What we want here is the soft part that rests on the wearer's nose and carries much of the weight of a pair of sport sunglasses, about 26 g in all. The wearer bends its two sides to fit.

It goes round a soft metal core, 0.8 mm thick. Datum: centre of the core's front face; y to the wearer, z up. The core has an oblong plate 4 mm wide and 6.8 mm high, and two legs 1.2 mm wide running from x ±3.9, z 0 to x ±12.2, z -17.9. A plastic neck, 3.2 mm wide and 6 mm high, meets the plate from the front. Two screws with 2 mm heads go in from behind at z ±1.4; no soft material may lie in that clamped joint. The carrier's back is 2.1 mm ahead of the datum at the top and 1.4 mm ahead lower down.

Sweat, skin contact, -20 to 55 °C. 50,000 a year.

Skin contact and bending call for a thermoplastic elastomer, moulded straight over the core so that the two move as one.

The shape is an arch with two wings, about 32 mm wide and 10 mm deep. The wings splay open toward the wearer, 11 degrees outside and 16 inside, which suits the nose and also gives the mould its draft. The front face stops 1.1 mm ahead of the core at the plate and leans back to 0.6 mm at the ends of the legs, clear of the carrier's back by 0.9 mm at the closest. Round the core the rubber is at least 0.6 mm thick.

Openings front and back leave the plate bare for the neck and the screw heads, so metal clamps on plastic. The mould holds the core by that plate and pinches the end of each leg with 1 mm pins, which leave a pit in front and a channel behind. Three grooves across the outside of each wing, 0.4 mm deep, make it easier to bend.

The part in FreeCAD (millimetres):

```python
"""Nose pad. The brief's datum, the centre of the core's front face, is at (0, 8.2, 28.9) here."""

import math
import FreeCAD as App
import Part
from FreeCAD import Vector

PLAY = 0.05  # between faces that lie on each other
REACH = 100  # length of a cut that goes right through
PAD_SCREW = (1.4, 0.3, 4, 2, 0.8, 0.35)
SCREW_PLAY = 0.1
NOSE_FOOT = 4
NECK_W = 3.2
NECK_Z, SCREW_PITCH = 28.9, 2.8  # two screws, one above the other, keep the pad from turning
PAD_Y, PAD_TOP, PAD_CROTCH, PAD_HALF, PAD_SLOPE, PAD_T, PAD_R, PAD_EDGE = 7.1, 33, 24, 16.9, 25, 3.45, 4, 0.7
SPLAY_OUT, SPLAY_IN, PAD_DEPTH = 11, 16, 15  # the wings open toward the wearer
PAD_SIDE = [(10, 25), (17.8, 16.2), (15.8, 10), (11.5, 7.1), (7.8, 5.6)]  # y, z of a wing
FLUTES, FLUTE_Y, FLUTE_W, FLUTE_DEEP = [(15.6, 15), (15.4, 12.8), (14.6, 10.6)], 9.2, 0.8, 0.4  # y, z of their rear ends
CORE_Y, CORE_T, CORE_EYE, CORE_LEG, CORE_INSET, CORE_END = 8.2, 0.8, 4, 1.2, 1.3, 11
PIN_D = 1  # pins of the mould that pinch the end of each leg


def tan(angle):
    return math.tan(math.radians(angle))


def rounded(corners):
    """Edges along a list of (point, radius), with an arc at each corner that has a radius."""
    edges = []
    start = corners[0][0]
    for (before, _), (corner, radius), (after, _) in zip(corners, corners[1:], corners[2:]):
        if radius:
            back = (before - corner).normalize()
            ahead = (after - corner).normalize()
            half = back.getAngle(ahead) / 2
            first = corner + back * (radius / math.tan(half))
            middle = corner + (back + ahead).normalize() * (radius / math.sin(half) - radius)
            last = corner + ahead * (radius / math.tan(half))
            edges.append(Part.LineSegment(start, first).toShape())
            edges.append(Part.Arc(first, middle, last).toShape())
            start = last
        else:
            edges.append(Part.LineSegment(start, corner).toShape())
            start = corner
    edges.append(Part.LineSegment(start, corners[-1][0]).toShape())
    return edges


def slot(a, b, width, depth):
    """A slot with its round ends centred on a and b, extruded by the vector depth."""
    along = (b - a).normalize() * (width / 2)
    side = (b - a).cross(depth).normalize() * (width / 2)
    wire = Part.Wire([
        Part.LineSegment(a + side, b + side).toShape(),
        Part.Arc(b + side, b + along, b - side).toShape(),
        Part.LineSegment(b - side, a - side).toShape(),
        Part.Arc(a - side, a - along, a + side).toShape(),
    ])
    return Part.Face(wire).extrude(depth)


def leg_x(z, inset=0):
    """Where a leg of the nose passes height z."""
    return PAD_HALF - (z - NOSE_FOOT) * tan(PAD_SLOPE) - inset / math.cos(math.radians(PAD_SLOPE))


def arch(y, top, radius, inset=0, foot=0):
    """An inverted V with a round top."""
    low, high = leg_x(foot, inset), leg_x(top, inset)
    return Part.Wire(rounded([
        (Vector(-low, y, foot), 0),
        (Vector(low, y, foot), 0),
        (Vector(high, y, top), radius),
        (Vector(-high, y, top), radius),
        (Vector(-low, y, foot), 0),
    ]))


def splayed_arch(top, radius, inset, splay):
    """An arch that widens toward the wearer, as a solid."""
    grow = PAD_DEPTH * tan(splay)
    front = arch(PAD_Y - 1, top, radius, inset)
    rear = arch(PAD_Y - 1 + PAD_DEPTH, top + grow, radius + grow, inset - grow, -grow)
    return Part.makeLoft([front, rear], True)


def round_screws(y, width, depth):
    """An upright slot round both pad screws, from y forward."""
    low = Vector(0, y, NECK_Z - SCREW_PITCH / 2)
    high = Vector(0, y, NECK_Z + SCREW_PITCH / 2)
    return slot(low, high, width, Vector(0, -depth, 0))


def make_pad_core():
    """A plate for the screws, with two legs."""
    r = CORE_LEG / 2
    y = CORE_Y + CORE_T
    end = leg_x(CORE_END, CORE_INSET)
    dx, dz = r * math.cos(math.radians(PAD_SLOPE)), r * math.sin(math.radians(PAD_SLOPE))
    inner, outer = leg_x(NECK_Z - r, CORE_INSET + r), leg_x(NECK_Z + r, CORE_INSET - r)
    right_in, right_out = Vector(end - dx, y, CORE_END - dz), Vector(end + dx, y, CORE_END + dz)
    left_in, left_out = Vector(-end + dx, y, CORE_END - dz), Vector(-end - dx, y, CORE_END + dz)
    edges = rounded([
        (right_in, 0),
        (Vector(inner, y, NECK_Z - r), CORE_EYE / 2 - r),
        (Vector(-inner, y, NECK_Z - r), CORE_EYE / 2 - r),
        (left_in, 0),
    ])
    edges.append(Part.Arc(left_in, Vector(-end - dz, y, CORE_END - dx), left_out).toShape())
    edges += rounded([
        (left_out, 0),
        (Vector(-outer, y, NECK_Z + r), CORE_EYE / 2 + r),
        (Vector(outer, y, NECK_Z + r), CORE_EYE / 2 + r),
        (right_out, 0),
    ])
    edges.append(Part.Arc(right_out, Vector(end + dz, y, CORE_END - dx), right_in).toShape())
    legs = Part.Face(Part.Wire(edges)).extrude(Vector(0, -CORE_T, 0))

    core = legs.fuse(round_screws(y, CORE_EYE, CORE_T)).removeSplitter()
    x = (CORE_EYE + CORE_T) / 2
    corners = [
        edge
        for edge in core.Edges
        if edge.BoundBox.YLength > CORE_T / 2
        and abs(edge.CenterOfMass.x) < x
        and abs(edge.CenterOfMass.z - NECK_Z) < CORE_LEG
    ]
    return core.makeFillet(CORE_T / 2, corners)


def pad_wedge(inset=0):
    """The pad's outer face, which opens toward the wearer, as a solid."""
    return splayed_arch(PAD_TOP - inset - tan(SPLAY_OUT), PAD_R - inset, inset + tan(SPLAY_OUT), SPLAY_OUT)


def pad_body():
    """The nose pad with the core still in it."""
    outline = [
        (PAD_Y, 2 * PAD_TOP, 0),
        (PAD_SIDE[0][0], 2 * PAD_TOP, 0),
        *[(y, z, PAD_R) for y, z in PAD_SIDE[:-1]],
        (*PAD_SIDE[-1], 2 * PAD_EDGE),
        (PAD_Y, PAD_CROTCH - 2, 0),
        (PAD_Y, 2 * PAD_TOP, 0),
    ]  # y, z, radius
    side = Part.Face(Part.Wire(rounded([(Vector(-REACH, y, z), radius) for y, z, radius in outline])))
    pad = pad_wedge().cut(splayed_arch(PAD_CROTCH, PAD_R / 2, PAD_T, SPLAY_IN))
    pad = pad.common(side.extrude(Vector(2 * REACH, 0, 0)))
    pad = pad.makeFillet(PAD_EDGE, pad.Edges)

    # three flutes in each wing
    floor = pad_wedge(FLUTE_DEEP)
    for y, z in FLUTES:
        flute = slot(
            Vector(-REACH, FLUTE_Y, z + FLUTE_W),
            Vector(-REACH, y, z),
            FLUTE_W,
            Vector(2 * REACH, 0, 0),
        )
        pad = pad.cut(flute.cut(floor))

    pad = pad.cut(round_screws(CORE_Y, NECK_W + 2 * PLAY, CORE_Y))  # room for the neck
    pad = pad.cut(round_screws(CORE_Y + CORE_T, PAD_SCREW[3] + 2 * SCREW_PLAY, -CORE_Y))  # and for the heads

    # left by the mould's pins: a pit before the end of each leg, a channel behind it
    end = leg_x(CORE_END, CORE_INSET)
    for x in (end, -end):
        pad = pad.cut(Part.makeCylinder(PIN_D / 2, CORE_Y, Vector(x, CORE_Y, CORE_END), Vector(0, -1, 0)))
    channel = slot(
        Vector(-end, CORE_Y + CORE_T, CORE_END),
        Vector(end, CORE_Y + CORE_T, CORE_END),
        PIN_D,
        Vector(0, PAD_DEPTH, 0),
    )
    return pad.cut(channel)


result = pad_body().cut(make_pad_core())
Part.show(result)
```
